A battery pack hangs under the deck of a small robot and needs something to hold it there. The datum is the deck's underside, midway between two M3 clearance holes at x ±34, y 0; z is up. Screws come from above.

The pack measures 52 (x) × 73 (y) × 29.5 mm, weighs 280 g, and has its edges along x rounded to 7 mm. A foam pad, 2 mm thick when squeezed, lies between pack and deck. Two 5 mm holes in the deck at (4.5, 40.5) and (4.5, −38) must stay usable for screws and nuts.

Allow 14 N in any direction for knocks. The deck ends at x = 42.5, and a cable clip begins at x = −44.5. The pack must come out for replacement without a spanner. Indoors; 500 a year.

The pack has to be held down, sideways and endways by one piece on two screws. A hat-shaped strap in 1.2 mm 5052-H32, laser cut, bent and powder coated, does that without tooling.

It is 30 mm wide. Inside it is 53.2 mm across and 31.5 mm deep, which is the pack plus the squeezed pad, so the foam keeps the pack from rattling. The feet carry pressed-in M3 nuts, and a screwdriver from above is enough.

A stop is bent up at each end of the pack, 74.2 mm apart. The pair is centred at y = 1.25, midway between the two deck holes, so both keep room for a nut. Each stop is 20 mm wide and 14 mm high, which reaches past the pack's rounded edge to its flat end. At 14 N it sees 14 × 14 / 4.8 = 41 N/mm².

CAD program (CadQuery, mm):

```python
"""Battery strap. A hat section whose feet lie against the deck at z = 0, with a stop bent up at each end of the pack."""

import cadquery as cq

DECK_R = 2
CLINCH = {3: (4.2, 6.3, 1.5), 4: (5.4, 7.9, 2), 5: (6.4, 8.7, 2)}  # self-clinching nuts: hole, body, height
SPARE_HOLES = {3.2: [(-81.5, 12), (4.5, 9), (-26.5, -12), (-81.5, -66), (4.5, -63.5)], 5: [(62, 40.5), (62, -38)]}
STRAP_AT, BATTERY_SIZE = (57.5, 0), (52, 73, 29.5)  # ten of the largest AA cells in two rows, sleeved
BATTERY_AT = (STRAP_AT[0], sum(y for _, y in SPARE_HOLES[5]) / 2)  # midway between the two spare holes, so that each takes a screw and nut
STOP_SHIFT = BATTERY_AT[1] - STRAP_AT[1]
BATTERY_PLAY = 1.2
PAD_SQUEEZED = 2
STRAP_T, STRAP_W, STRAP_PITCH, STRAP_L = 1.2, 30, 68, 80
STRAP_INSIDE, STRAP_DEPTH = BATTERY_SIZE[0] + BATTERY_PLAY, BATTERY_SIZE[2] + PAD_SQUEEZED
STOP_INSIDE, STOP_W, STOP_H = BATTERY_SIZE[1] + BATTERY_PLAY, 20, 14

leg, t = STRAP_INSIDE / 2, STRAP_T
strap = (
    cq.Workplane("XZ")
    .polyline([(0, -STRAP_DEPTH), (leg, -STRAP_DEPTH), (leg, 0), (STRAP_L / 2, 0), (STRAP_L / 2, -t), (leg + t, -t), (leg + t, -STRAP_DEPTH - t), (0, -STRAP_DEPTH - t)])
    .close()
    .extrude(STRAP_W / 2, both=True)
)
for x, z, radius in ((leg, -STRAP_DEPTH, t), (leg + t, -t, t), (leg, 0, 2 * t), (leg + t, -STRAP_DEPTH - t, 2 * t)):
    strap = strap.edges(cq.selectors.NearestToPointSelector((x, 0, z))).fillet(radius)
strap = strap.edges("|Z and >X").fillet(DECK_R).mirror("YZ", union=True)
strap = (
    strap.faces(">Z")
    .workplane(origin=(0, 0, 0))
    .rarray(STRAP_PITCH, 1, 2, 1)
    .hole(CLINCH[3][0], t)
)

pack = (
    cq.Workplane("XY", origin=(0, STOP_SHIFT, -STRAP_DEPTH))
    .box(STOP_W, STOP_INSIDE, 2 * STOP_H, centered=(True, True, False))
    .edges("|X and <Z")
    .fillet(t)
)
stops = (
    cq.Workplane("XY", origin=(0, STOP_SHIFT, -STRAP_DEPTH - t))
    .box(STOP_W, STOP_INSIDE + 2 * t, STOP_H + t, centered=(True, True, False))
    .edges("|X and <Z")
    .fillet(2 * t)
    .cut(pack)
    .edges("|Y and >Z")
    .fillet(DECK_R)
)

result = strap.union(stops)
```
